- Joins the two side rails of a wheeled walking trainer and carries its two posts. Datum: middle of the top face; x to the left, y to the rear.
- Rails: 60 mm high, inner faces 720 mm apart, tops flush with this piece; welded on.
- Post feet: four M8 each, at x = ±266 ± 44, y = ±15. Each stud stands in a 16 mm steel boss, welded in from below.
- Seat support: four M5 at x = ±17, y = ±18, reachable only from above.
- Two cables, 8 and 6.5 mm, enter at x = 192, y = 0 (grommet for a 22 mm hole) and leave into the left post at x = 266, y = 10 (18 mm).
- Patient hanging: each post twists it by 390 N m about x.
- Patient seated: 5.1 kN down at the middle, while each post pulls up 2.05 kN.
- Indoors; 100 a year.

The load is twist at the ends and bending in the middle, and the cables need a way through. A closed tube answers all three. I take 60 × 60 × 3 mm S235, sawn to 720 mm, which matches the rails' height and welds to them.

Between post and rail the twist gives 390 N m / (2 × 57² × 3) = 20 MPa. The seated patient bends the middle by about 730 N m. The weakest section there is at two of the M5 holes in the top wall, with 10,150 mm³ left: 72 MPa, far below the steel's 235. I put no cable hole in the middle: no cable passes there, the seat support would cover it, and at 18 mm it would leave only 9,620 mm³, for 76 MPa.

The top has 9 mm holes for the M8 studs. Below each is a 16.5 mm hole, through which the boss goes up to the top wall; its edge is countersunk for the weld. The M5 holes are 7 mm, for rivet nuts, as nobody can reach inside. All holes are drilled in a jig, so that both posts stand in line. The cut ends are broken by 0.3 mm.

The 18 mm hole under the left post has no grommet, as the post's foot leaves no room for one. The cables turn upward there and would chafe on a sharp inner edge: that edge is broken by 1 mm from inside, through the tube's open end, before the bosses are welded in, as they then stand in the way.

The model, in build123d:

```python
"""Cross member. The origin lies in the tube's centre, 30 mm below the brief's datum; x and y run the same way."""

from build123d import *

RIVET_NUTS = {5: (7, 10), 6: (9, 12)}             # by thread: outside, and length as set
GROMMET_HOLE = 18
LEAD_HOLE = 22
RAIL_W = 40
RAIL_H = 60
TUBE_R = 4
RAIL_X = 380
CROSS_Y, CROSS_W, CROSS_WALL, CROSS_L = -10, 60, 3, 2 * RAIL_X - RAIL_W
LEAD_X = 192                                  # where the two white leads enter the cross member
CENTRE_SCREWS = [(-17, -18), (17, -18), (-17, 18), (17, 18)]
POST_X = 266
BOSS_D = 16
FOOT_BOLTS = [(x, CROSS_Y + y) for x in (-44, 44) for y in (-15, 15)]
CLEAR = {3: 3.4, 4: 4.5, 5: 5.5, 6: 6.6, 8: 9, 10: 11, 12: 13}
LEAD_IN = 0.5
EDGE_BREAK = 0.3   # on the cut edges of steel sheet and tube that a hand meets
X, Y, Z = Vector(1, 0, 0), Vector(0, 1, 0), Vector(0, 0, 1)
DOWN = (Align.CENTER, Align.CENTER, Align.MAX)
ALONG = Plane((0, 0, 0), Y, X)       # sketches of y and z


def at(point, way=Z):
    return Location(Plane(point, z_dir=way))


def drill(points, way, d, depth, lead=0):
    """Holes in the face that looks along way."""
    with Locations(*[at(p, way) for p in points]):
        Cylinder(d / 2, depth, align=DOWN, mode=Mode.SUBTRACT)
        if lead:
            Cone(d / 2, d / 2 + lead, lead, align=DOWN, mode=Mode.SUBTRACT)


def outline(corners, r=0):
    """A face through (x, y) or (x, y, radius) corners."""
    with BuildSketch(mode=Mode.PRIVATE) as face:
        Polygon(*[c[:2] for c in corners], align=None)
        for c in corners:
            if radius := c[2] if len(c) > 2 else r:
                fillet(face.vertices().sort_by_distance((*c[:2], 0))[0], radius)
    flat = face.sketch_local.face()
    return flat if flat.normal_at().Z > 0 else -flat


def oblong(xs, ys, r=0):
    return outline([(xs[0], ys[0]), (xs[1], ys[0]), (xs[1], ys[1]), (xs[0], ys[1])], r)


def slab(face, plane, start, end, mode=Mode.ADD):
    extrude(plane.offset(start) * face, end - start, dir=plane.z_dir, mode=mode)


def tube_section(w, h, wall):
    return oblong((-w / 2, w / 2), (-h / 2, h / 2), TUBE_R) - oblong((wall - w / 2, w / 2 - wall), (wall - h / 2, h / 2 - wall), TUBE_R - wall)


with BuildPart() as p:
    slab(tube_section(CROSS_W, RAIL_H, CROSS_WALL), ALONG, -CROSS_L / 2, CROSS_L / 2)
    chamfer(p.faces().filter_by(Axis.X).edges(), EDGE_BREAK)
    top = RAIL_H / 2
    drill([(s * POST_X + x, y - CROSS_Y, top) for s in (1, -1) for x, y in FOOT_BOLTS], Z, CLEAR[8], CROSS_WALL)
    drill([(s * POST_X + x, y - CROSS_Y, -top) for s in (1, -1) for x, y in FOOT_BOLTS], -Z, BOSS_D + 0.5, CROSS_WALL, LEAD_IN)  # countersunk for the weld
    drill([(POST_X, -CROSS_Y, top - CROSS_WALL)], -Z, GROMMET_HOLE, CROSS_WALL, 1)  # cable way into the left post; its inner edge is broken, as no grommet fits
    drill([(LEAD_X, 0, top)], Z, LEAD_HOLE, CROSS_WALL)
    drill([(x, y, top) for x, y in CENTRE_SCREWS], Z, RIVET_NUTS[5][0], CROSS_WALL)

result = p.part
```
